Inside a shaker, a fixed 60 mm fan, rated at 38 m³/h in free air, has to blow into a heat sink that circles at 1.5 mm radius. Design the duct between them. Measure x from the instrument's middle, depths forward from the fan's front face, and heights from the tops of two chassis posts.

- **Posts:** 10 mm across, at x −9 and 12, depth 7.5; M4 threads, 8 mm long.
- **Fan:** centre at x 2, 30.5 high; bore 57.
- **Sink:** 100 wide, fins from 28.5 to 50.5 high; its rear comes to depth 25.
- **Foam above the sink:** comes to depth 20, from 54.5 up.
- **Plate under the sink:** 15.5 to 27.5 high; its rear comes to depth 24.5 on the left, as far as a round ear, radius 14.5, whose centre comes to x 38, depth 20.5. From there to its right edge at x 63, its rear comes to depth 6, with a corner of radius 20.
- **Counterweight under the plate:** turns about x 0, depth 65, with a radius of 45.5, from 1.5 to 14.2 high.
- **Housing:** a flat floor closes the space at 61.5.
- **Motor:** 42 across, at x −66, depth 0.5.

Mains parts are near. Volume is 2,000 a year.

Nearly half of the fan blows below the fins, at the moving plate and under it. The duct therefore starts as a pit in front of the fan's lower half, which turns that air up over the plate. Above it a mouth flares to about 100 mm, the sink's width. The mouth's floor passes 1 mm over the plate.

The pit's front wall stays 3 mm off the turning counterweight. The pit's right side is slanted and stays more than 2 mm off the plate's ear all round the orbit. The flare also passes the motor. Toward the sink the duct ends 1.5 mm short of its nearest position, and it steps back round the foam by the same gap.

It needs no roof: the housing's floor lies 0.7 mm above its walls. The open top lets a plain two-plate mould make it, in flame-retardant PC-ABS because of the mains parts. Walls are 2 mm and lean by 3°, as the mould's halves shut against each other along the open ends. Two 4.5 mm holes in the pit's floor take the screws.

CAD program (build123d, mm):

```python
"""Air duct, where it stands in the instrument: y runs to the rear, with the fan's front face at 114.48, and z up, with the posts' tops at 49.5."""

import math
from build123d import *

UP = (Align.CENTER, Align.CENTER, Align.MIN)
CUT = Mode.SUBTRACT
WALL = 3
SHUT_OFF, ROOT_R = 3, 1  # the lean of edges along which a mould's halves meet; the radius at the roots of thin walls and posts
PLAY = 0.2
WELL_FLOOR = 114
TOP_Y = 51
PLATE_Z = 65
PLATE_T = 12
SINK_Z = PLATE_Z + PLATE_T
SINK_H = 29
SINK_W = 100
STACK_D = 77
PELTIER_T = 4
FOAM_T = 6
COLLAR_T = 4
PELTIER_Z = SINK_Z + SINK_H
PLATEN_Z = PELTIER_Z + PELTIER_T
PLATEN_D = 79
BACK_Y = 141
BACK_T = 1.52
FAN_T = 25
DUCT_PIT, DUCT_MOUTH = (49.5, [(-27, 120), (-27, 99), (17.5, 99), (34, 120)]), (78, [(-25, 120), (-57, 85), (55, 85), (29, 120)])
DUCT_WALL, DUCT_TOP, DUCT_POSTS = 2, WELL_FLOOR - WALL - 0.7, [(-9, 107), (12, 107)]
DUCT_GAP = 1.5  # to the stack, at the back of its orbit
FAN_FACE = BACK_Y - BACK_T - FAN_T


def rod(d, low, high, **words):
    with Locations((0, 0, low)):
        Cylinder(d / 2, high - low, align=UP, **words)


def duct_trough(floor, corners, top, inset):
    with BuildPart() as trough:
        with BuildSketch(Plane.XY.offset(floor + inset)):
            Polygon(*corners, align=None)
            if inset:
                offset(amount=-inset * (1 - math.tan(math.radians(SHUT_OFF))))
        extrude(amount=top - floor - inset, taper=-SHUT_OFF)
        fillet(trough.edges() - trough.edges().group_by(Axis.Z)[-1], ROOT_R + DUCT_WALL - inset)
        split(bisect_by=Plane.XZ.offset(-FAN_FACE))
    return trough.part


def duct_body(inset):
    with BuildPart() as body:
        add(duct_trough(*DUCT_PIT, DUCT_MOUTH[0] + 2 * DUCT_WALL, inset))
        add(duct_trough(*DUCT_MOUTH, DUCT_TOP, inset))
        fillet([e for e in body.edges(Select.NEW) if e.bounding_box().min.Y < FAN_FACE - 0.01], ROOT_R + inset)
    return body.part


fan, fins, foam, lean = FAN_FACE - PLAY, TOP_Y + STACK_D / 2 + DUCT_GAP, TOP_Y + PLATEN_D / 2 + COLLAR_T + DUCT_GAP, 0.6
low, step = DUCT_PIT[0], PLATEN_Z - FOAM_T - 1
with BuildPart() as duct:
    add(duct_body(0))
    add(duct_body(DUCT_WALL), mode=CUT)
    with BuildSketch(Plane.YZ):  # open toward the fan and the fins, and stepped round the foam
        Polygon((fan, low), (fan - lean, DUCT_TOP), (foam + lean, DUCT_TOP), (foam, step), (fins + lean / 2, step), (fins - lean / 2, low), align=None)
    extrude(amount=SINK_W, both=True, mode=Mode.INTERSECT)
    with Locations(*DUCT_POSTS):
        rod(4.5, low, low + DUCT_WALL, mode=CUT)

result = duct.part
```
